Something has to keep the outer ring of a small ball bearing against its shoulder in a cast motor shield. Take the bearing's open face as z = 0, on its axis.

The bearing is 12 x 28 x 8. Its outer ring's face runs from 23.9 to 27.4 across; the inner ring, 17.1 across, turns at 3000 r/min and must not be touched. The shield's face round the bearing lies 0.15 below z = 0. It has three pads with M2.5 threads on a 40 circle, at 60°, 180° and 300°. In service, 130 N of thrust and preload press the ring into its shoulder; this piece has to hold it there when the shaft is pulled or jolted the other way. There is 5 mm of free height above the bearing, screw heads included. The place is dry and closed. 20,000 a year.

The normal thrust goes into the shoulder, so this piece needs only a steady light grip. A flat steel ring with three ears does that: 1.5 mm of DC01, pierced and blanked in a compound die, tumbled to take off the burr and zinc-plated.

The bearing stands 0.15 mm proud, so the screws pull the ears down and the ring presses on the bearing and never bottoms on the casting first. With 2.5 mm screw heads on it, the stack is 4 mm high, which leaves 1 mm free.

The bore is 24 mm, which covers the outer ring's face from its inner edge out to the chamfer and stays about 3.4 mm a side away from the inner ring. So the 2.9 mm screw holes can locate the piece without a register; a shift of 0.2 mm does no harm. The ears are 7.5 mm wide and run into the 33 mm disc with 2 mm radii.

The part in build123d (millimetres):

```python
"""Bearing clamp."""

import math
from build123d import *

CLAMP_D, CLAMP_BORE, CLAMP_T, CLAMP_CIRCLE, CLAMP_EAR, CLAMP_HOLE = 33, 24, 1.5, 40, 7.5, 2.9


def polar(radius, angle):
    return radius * math.cos(math.radians(angle)), radius * math.sin(math.radians(angle))


CLAMP_ANGLES = (60, 180, 300)
CLAMP_SCREWS = [polar(CLAMP_CIRCLE / 2, a) for a in CLAMP_ANGLES]

with BuildPart() as clamp:
    with BuildSketch() as flat:
        Circle(CLAMP_D / 2)
        with PolarLocations(CLAMP_CIRCLE / 4, len(CLAMP_ANGLES), CLAMP_ANGLES[0]):
            SlotCenterToCenter(CLAMP_CIRCLE / 2, CLAMP_EAR)
        fillet([v for v in flat.vertices() if abs(math.hypot(v.X, v.Y) - CLAMP_D / 2) < 0.01 and abs(v.Y) > 0.01], 2)
        Circle(CLAMP_BORE / 2, mode=Mode.SUBTRACT)
        with Locations(*CLAMP_SCREWS):
            Circle(CLAMP_HOLE / 2, mode=Mode.SUBTRACT)
    extrude(amount=CLAMP_T)

result = clamp.part
```
